Between the end flange and the thin folds of a vacuum bellows, a rigid neck must carry the vacuum wall through the space where fitters tighten clamps. Taking its flange end as zero, it sits in a 65.1 mm stainless socket from 0 to 7.5 mm, where a 0.55 mm thick lip surrounds its end; at the other end, a stainless cuff of 64 mm bore and 0.2 mm wall starts at 25.2 mm and meets the first fold at about 27.7 mm. Both joints must be leak tight at 10⁻⁸ mbar and leave no crevice open to the inside, and the bore must be at least 60 mm. Expect 550 N along the axis, 6 N·m of bending, 1 bar outside and baking at 150 °C, for 3,000 necks a year.

Stock 316L tube, 65 × 1 mm, fits the socket with 0.1 mm play and gives a 63 mm bore, so only the ends need turning. The full wall stands up to spanners where the cuff's foil would dent.

Both joints are welded from inside, which leaves their crevices open to the air. A 1 mm edge would be five times as thick as the cuff and take most of the heat. I therefore turn the last 5 mm down to a 63.9 mm spigot with a 0.45 mm wall, and lead into it with a 45° shoulder.

The neck is 27.2 mm long. That puts 2 mm of spigot inside the cuff and keeps the weld about 0.5 mm short of the first fold.

The spigot is the weakest section. Axial stress is 550/(π × 63.45 × 0.45) ≈ 6 MPa, and 6 N·m of bending adds about 4 MPa.

The model, in OpenSCAD:

```openscad
// Neck. Flange end on z = 0, spigot toward +z.

$fn = 192;

LENGTH = 152.4;  // face to face, free
RECESS_DEPTH = 4.5;
BURR = 0.2;
CROWNS = 13;
PITCH = 7;
ROOT_D = 64;
FOLDS = CROWNS + 1;  // as formed, from mid-crown to mid-crown; the two end roots are the cuffs
FORMED_L = FOLDS * PITCH;
TRIM = 2.5;  // the half crown that is trimmed off beyond each cuff
BELLOWS_L = FORMED_L - 2 * TRIM;
NECK_D = 65;
BORE = 63;
SPIGOT_L = 5;  // the end that is thinned to a weld lip
LAP = 2;  // how far the cuff covers it
PLAY = 0.1;  // in the flange and in the cuff
SPIGOT_D = ROOT_D - PLAY;
NECK_L = (LENGTH - BELLOWS_L) / 2 - RECESS_DEPTH + LAP;

bore = BORE / 2;
tube = NECK_D / 2;
spigot = SPIGOT_D / 2;
shoulder = NECK_L - SPIGOT_L;

module neck() {
    rotate_extrude()
        polygon([
            [bore + BURR, 0],
            [tube, 0],
            [tube, shoulder - (tube - spigot)],
            [spigot, shoulder],
            [spigot, NECK_L],
            [bore, NECK_L],
            [bore, BURR]
        ]);
}

neck();
```
